This shaft joins a frameless motor's rotor to the input of a robot's elbow reducer. Depths are in millimetres below the reducer's input face.

- Reducer input: 27 outside diameter, standing up from the face; six M3 threads, 4.5 deep, on a 20.5 circle. Its own bearings locate the shaft.
- Rotor ring: bore 26, from 2 to 14 deep, bonded.
- Tail bearing: 6 x 13 x 5, from 19.5 to 24.5 deep. It stays on the shaft while the screws are fitted from below.
- Encoder magnet: 4 across, 4 long, on the axis, its end 26.5 deep.
- Speed up to 4,170 rpm; torque up to 0.36 N m.
- Around the upper end, stay within 33 diameter.
- 100 a year, dry and indoors.

Everything on this shaft must run true to the reducer, so it is a turned part with a 27.02 mm socket, 3 mm deep, that fits over the input. At the input's own 27 mm the socket would have no play; the bore is held between 27.01 and 27.03 mm, so that it slides on and still runs true. Aluminium keeps the inertia low, and 0.36 N m is a small load: over the rotor's bond it makes about 0.03 MPa.

The rotor seat is 25.97 mm, which leaves 0.03 mm for adhesive, and a 31 mm collar above it sets the rotor's height. Six clearance holes run through the 14 mm hub, so M3 x 18 screws put 4 mm into the input's threads.

Below the hub the shaft drops to 8 mm, then to a 6.006 mm journal for a light press fit. The screw heads start 7.5 mm from the axis and the bearing ends at 6.5, so they pass beside it. The magnet sits 2 mm deep in the journal's end.

The part in build123d (millimetres):

```python
"""Elbow rotor shaft. Its axis is z, with the reducer above; the reducer's input face lies at z = -32.5."""

import math
from types import SimpleNamespace as Sizes
from build123d import *

CLEAR = {2: 2.4, 3: 3.4, 4: 4.5, 5: 5.5, 6: 6.6}
LEAD_IN = 0.5
REDUCER_14 = Sizes(flange=74, flange_t=7, circle=64, screws=8, body=54, depth=26, out_z=19, in_z=-32.5, bore=14, shaft=18, out_d=45, out_circle=34, in_d=27, in_circle=20.5)
MOTOR_50 = Sizes(d=50, stack=8, coil=4, gap_d=35, bore=26, rim=1.6, top=-36.5)
ROTOR_GLUE = 0.03
SMALL_PRESS = 0.006
SOCKET_PLAY = 0.02  # on diameter, over the reducer's input; hold the bore within 0.01 either way
CUP_FLOOR = -52
ELBOW_BEARING, ELBOW_HUB_END, MAGNET, MAGNET_SEAT = (6, 13, 5), -46.5, (4, 4), 2  # the rotor's screws pass beside the bearing


def polar(radius, angle, about=(0, 0)):
    return about[0] + radius * math.cos(math.radians(angle)), about[1] + radius * math.sin(math.radians(angle))


def circle_of(radius, count, start=0, about=(0, 0)):
    return [polar(radius, start + 360 * k / count, about) for k in range(count)]


ELBOW_INPUT = circle_of(REDUCER_14.in_circle / 2, 6)
UP = (Align.CENTER, Align.CENTER, Align.MIN)
ALL = 150  # a depth that goes through any piece


def spots(points, z, plane=Plane.XY):
    return Locations(*[plane.location * Pos(x, y, z) for x, y in points])


def holes(points, d, start=-ALL, end=ALL, plane=Plane.XY):
    with spots(points, min(start, end), plane):
        Cylinder(d / 2, abs(end - start), align=UP, mode=Mode.SUBTRACT)


def broken(section):
    """A turned section (radius, height) with its chamfers, which stand as a third number at their corners."""
    points = []
    for before, (r, z, *size), after in zip(section[-1:] + section, section, section[1:] + section[:1]):
        for other in (before, after) if size else ():
            run = math.dist((r, z), other[:2])
            points.append((r + (other[0] - r) * size[0] / run, z + (other[1] - z) * size[0] / run))
        if not size:
            points.append((r, z))
    return points


def turned(section, mode=Mode.ADD):
    with BuildSketch(Plane.XZ) as half:
        Polygon(*broken(section), align=None)
    revolve(half.sketch, axis=Axis.Z, mode=mode)


ELBOW_SHAFT_END = CUP_FLOOR - ELBOW_BEARING[2]


def elbow_shaft_section():
    face, socket, rotor, journal = REDUCER_14.in_z, (REDUCER_14.in_d + SOCKET_PLAY) / 2, (MOTOR_50.bore - ROTOR_GLUE) / 2, (ELBOW_BEARING[0] + SMALL_PRESS) / 2
    magnet, collar = MAGNET[0] / 2 + 0.05, REDUCER_14.in_d / 2 + 2
    return [(socket, face + 3, LEAD_IN), (collar, face + 3), (collar, MOTOR_50.top + 2), (rotor, MOTOR_50.top + 2), (rotor, ELBOW_HUB_END, 0.3), (journal + 1, ELBOW_HUB_END),
            (journal + 1, CUP_FLOOR), (journal, CUP_FLOOR), (journal, ELBOW_SHAFT_END, 0.3), (magnet, ELBOW_SHAFT_END), (magnet, ELBOW_SHAFT_END + MAGNET_SEAT), (0, ELBOW_SHAFT_END + MAGNET_SEAT), (0, face), (socket, face)]


with BuildPart() as shaft:
    turned(elbow_shaft_section())
    holes(ELBOW_INPUT, CLEAR[3])

result = shaft.part
```
